Cover the electronics on top of a survey drone. Datum: the centre of the top plate's upper face, nose towards -y.

Under the cover are an autopilot, 48 x 98 mm over its plugs and reaching 31 mm above that face, with a block of 38 x 38 mm in its middle that reaches 45 mm, a 12 mm high receiver centred at (-66, -44), and four locking screws at (±28, ±90), which stand 10 mm high. A circuit board below the plate covers ±38 by ±96 mm, and rain should run off outside it.

Three posts carry the cover, at (±56, -87), 24 mm high, and (0, 62), 36 mm high. Each has an M3 stud for a hand nut. A mast's foot begins at x = -108. The pilot removes the cover each time the aircraft is packed. The autopilot gives off about 3 W. We build 100 a year and want no expensive tooling.

At 100 a year a mould would weigh heavily on each cover, so I print it in PA12 and paint it. The wall is 1.6 mm, light yet tough enough for being taken off and put down on every job.

The skin is made of flat, sloping facets that carry rain outward. It is 196 mm wide at the beam, which takes the water well past the board's sides and still leaves 10 mm to the mast's foot. In a fork at the tail the edge stops at y = 82, short of the board's end, so there the top plate has to lead the water off. The crown rises to 64 mm over the autopilot.

Sloping faces are poor seats for nuts. I sink two wells at the front and a notch at the rear, each with a flat floor on its post and a 3.4 mm hole. Fingers reach the nuts there, and the posts stay short. Printing makes these recesses without slides or loose cores.

Three slanted slots in each side, 19 x 3.2 mm, let warm air out. The lower edge stays above the plate, so leads and air pass underneath.

The part in CadQuery (millimetres):

```python
"""Canopy."""

import cadquery as cq

M3_CLEAR = 3.4
CANOPY_WALL = 1.6
NOSE_FOOT, CHEEK_FOOT, FLANK_FOOT, BEAM_FOOT, HIP_FOOT, TAIL_FOOT, FORK_FOOT = (19, -130, 9), (52, -111, 10), (92, -58, 12), (98, 5, 14), (91, 50, 16), (40, 103, 18), (0, 82, 17)
NOSE, CHEEK, FLANK, SHOULDER, HIP, TAIL = (19, -127, 26), (41, -102, 39), (78, -47, 37), (62, -17, 53), (68, 47, 48), (35, 85, 58)
BROW, TEMPLE, CROWN = (18, -62, 61), (38, -38, 59), (24, 5, 64)
FRONT_POST, REAR_POST = (56, -87, 24), (0, 62, 36)
WELL_BACK, WELL_CORNERS, WELL_TOP = (82, -58), [(63, -66), (50, -83), (48, -110)], [(60, -50, 45), (41, -74, 45)]
NOTCH_RAMP_Y, NOTCH_FOOT = 48, (14, 62)
GILL_Y, GILL_Z, GILL, GILL_LEAN = (-1, 8, 17), 37, (19, 3.2), 54
POSTS = [FRONT_POST, (-FRONT_POST[0], *FRONT_POST[1:]), REAR_POST]


def left(corner):
    return (-corner[0], *corner[1:])


def faceted(facets, within, inset):
    """The body round the point `within` that planes through three corners each bound, every plane set in by `inset`."""
    body = cq.Workplane("XY").box(300, 300, 200)
    for a, b, c in ([cq.Vector(*p) for p in facet] for facet in facets):
        out = (b - a).cross(c - a).normalized()
        out = out if out.dot(a - cq.Vector(*within)) > 0 else out * -1
        plane = cq.Plane(origin=a - out * inset, normal=out)
        body = body.intersect(cq.Workplane(plane).rect(1000, 1000).extrude(-1000))
    return body


def canopy_body(inset):
    """The canopy's skin, or with an inset the room under it."""
    both = lambda facets: facets + [[left(p) for p in facet] for facet in facets]
    well, notch = FRONT_POST[2] + CANOPY_WALL, REAR_POST[2] + CANOPY_WALL
    back, inner, corner, front = [(*p, well) for p in (WELL_BACK, *WELL_CORNERS)]
    skin = [(NOSE_FOOT, left(NOSE_FOOT), NOSE), (NOSE, left(NOSE), BROW), (BROW, left(BROW), CROWN)] + both([
        (NOSE_FOOT, CHEEK_FOOT, NOSE), (NOSE, CHEEK_FOOT, CHEEK), (CHEEK_FOOT, FLANK_FOOT, CHEEK), (FLANK_FOOT, BEAM_FOOT, FLANK), (BEAM_FOOT, HIP_FOOT, HIP),
        (FLANK, BEAM_FOOT, HIP), (HIP_FOOT, TAIL_FOOT, TAIL), (CHEEK, FLANK, SHOULDER), (TEMPLE, SHOULDER, CROWN), (CROWN, SHOULDER, TAIL)])
    nut_well = [(back, inner, front), (back, inner, WELL_TOP[0]), (inner, corner, WELL_TOP[1]), (corner, front, CHEEK)]
    tail_notch = [((0, NOTCH_RAMP_Y, notch), (*NOTCH_FOOT, notch), left((*NOTCH_FOOT, notch))), (CROWN, left(CROWN), (0, NOTCH_RAMP_Y, notch))] + both([(CROWN, TAIL, (*NOTCH_FOOT, notch))])
    body = faceted(skin, (0, 0, 30), inset)
    for wells in (nut_well, [[left(p) for p in facet] for facet in nut_well]):
        body = body.cut(faceted(wells, (wells[0][0][0], -100, 60), -inset))
    return (
        body
        .cut(faceted(tail_notch, (0, 70, 70), -inset))
        .cut(faceted(both([(FORK_FOOT, TAIL_FOOT, TAIL)]), (0, 140, 30), -inset))
    )


gills = (
    cq.Workplane("YZ")
    .pushPoints([(y, GILL_Z) for y in GILL_Y])
    .slot2D(*GILL, GILL_LEAN)
    .extrude(BEAM_FOOT[0], both=True)
)
post_holes = cq.Workplane("XY").pushPoints(POSTS).cylinder(4 * CANOPY_WALL, M3_CLEAR / 2)

result = (
    canopy_body(0)
    .intersect(faceted([(NOSE_FOOT, left(NOSE_FOOT), TAIL_FOOT)], (0, 0, 30), 0))
    .cut(canopy_body(CANOPY_WALL))
    .cut(gills)
    .cut(post_holes)
)
```
